Design the throttle slide of a small carburettor. Stations are in mm outwards from the throat's axis, with the throttle at idle.

- The throat is 7.5 mm and the slide's bore 13 mm, from −4.8 to 15.5. Idle leaves 0.7 mm of throat open; 7 mm of travel must clear it.
- An idle screw with a 2.3 mm ball tip points at the slide's axis at station 10.2, leaning 30° inwards. The ball's middle is 5.7 mm up the screw from there. This tip must stop the slide at both ends and keep it from turning.
- The low-speed needle lies on the axis: 3 mm shank, M4 × 0.5 thread from 15.5 to 21.5, O-ring 3 × 1 at 24.5, head 5.1 mm at the outer end.
- The needle's tip enters a fixed spray bar, 2.8 mm across, which stands on the axis from the bore's floor to −0.5. The slide must pass over it.
- A collar, 7 mm bore, sits from 22.2 to 29, held by an M3 set screw that presses on the stem at 25.6. A rubber boot's bead grips at about 21.

The servo can push 30 N against the stops. Dust and fuel are present. 20,000 a year.

The slide must stay light, stiff and hard on its surface: 7075-T6, turned, bored and tapped, slotted, then hard anodised with the bore plugged.

The 12.92 mm head has 0.08 mm of play, of which the anodising takes a third. Its face is at −3.05, which leaves 0.7 mm open at idle; after 7 mm it stands 0.2 mm past the throat.

A slot 2.4 mm wide guides the screw's tip. It runs from −1.9 to 8.5, so one end meets the tip at idle and the other at full throttle. Its floor is 2.9 mm off the axis, which leaves 0.9 mm under the tip for adjustment.

The 6.92 mm stem carries the collar, and a 5.9 mm groove holds the boot's bead. Inside, the bore steps from 3.5 mm through the thread to a 4.7 mm seat for the O-ring and 5.2 mm for the head. The wall is thinnest at the boot's groove, 0.6 mm.

The model, in CadQuery:

```python
"""Slide."""

from math import cos, radians, sin, tan
import cadquery as cq

THROAT_D = 7.5
IDLE_GAP = 0.7
TRAVEL = 7
SLIDE_D = 13
SLIDE_FACE = IDLE_GAP - THROAT_D / 2
SLIDE_BACK = 15
SLIDE_STEM_D = 7
SLIDE_END = 29
STEM_GROOVE = (5.9, 20.3, 22)
NEEDLE_BORE = 5.2
NEEDLE_THREAD = (4, 0.5)
LOW_BORE = 4.7
IDLE_X = 10.2
IDLE_LEAN = 30
IDLE_BALL = 5.7
IDLE_PIN_D = 2.3
GUIDE_W = 2.4
GUIDE_FLOOR = 2.9


def turned(outline):
    """The solid of a turned outline, about z."""
    points = [(0, outline[0][1]), *outline, (0, outline[-1][1])]
    return (
        cq.Workplane("XZ")
        .polyline([(d / 2, z) for d, z in points])
        .close()
        .revolve(360, (0, 0, 0), (0, 1, 0))
    )


def groove(root, start, end, outer=70):
    return (
        cq.Workplane("XY", origin=(0, 0, start))
        .circle(outer / 2)
        .circle(root / 2)
        .extrude(end - start)
    )


SLIDE_PLAY = 0.08  # the anodising takes a third of it
SLIDE = [
    (SLIDE_STEM_D - 0.5, SLIDE_END),
    (SLIDE_STEM_D - SLIDE_PLAY, SLIDE_END - 0.2),
    (SLIDE_STEM_D - SLIDE_PLAY, SLIDE_BACK),
    (SLIDE_D - 0.7, SLIDE_BACK),
    (SLIDE_D - SLIDE_PLAY, SLIDE_BACK - 0.3),
    (SLIDE_D - SLIDE_PLAY, SLIDE_FACE),
]
HEAD_ROOM, SLIDE_STEP, SLIDE_THREAD_END, SLIDE_WAY_D = 26.3, 20.3, 14, 3.5
SLIDE_SEAT = [
    (NEEDLE_BORE, SLIDE_END),
    (NEEDLE_BORE, HEAD_ROOM),
    (LOW_BORE, HEAD_ROOM - 0.45),  # narrow under the set screw
    (LOW_BORE, SLIDE_STEP),
    (NEEDLE_THREAD[0], SLIDE_STEP),
    (NEEDLE_THREAD[0], SLIDE_THREAD_END),
    (SLIDE_WAY_D, SLIDE_THREAD_END),
    (SLIDE_WAY_D, SLIDE_FACE),
]
lean = radians(IDLE_LEAN)
# the slot's ends meet the screw at full throttle and at idle
GUIDE = (
    IDLE_X - (SLIDE_D - SLIDE_PLAY) / 2 * tan(lean) - IDLE_PIN_D / 2 / cos(lean) - TRAVEL,
    IDLE_X - IDLE_BALL * sin(lean) + IDLE_PIN_D / 2,
)

guide_slot = (
    cq.Workplane(cq.Plane((0, GUIDE_FLOOR, sum(GUIDE) / 2), (0, 0, 1), (0, 1, 0)))
    .slot2D(GUIDE[1] - GUIDE[0], GUIDE_W)
    .extrude(SLIDE_D)
)

result = (
    turned(SLIDE)
    .cut(groove(*STEM_GROOVE))
    .cut(turned(SLIDE_SEAT))
    .cut(guide_slot)
)
```
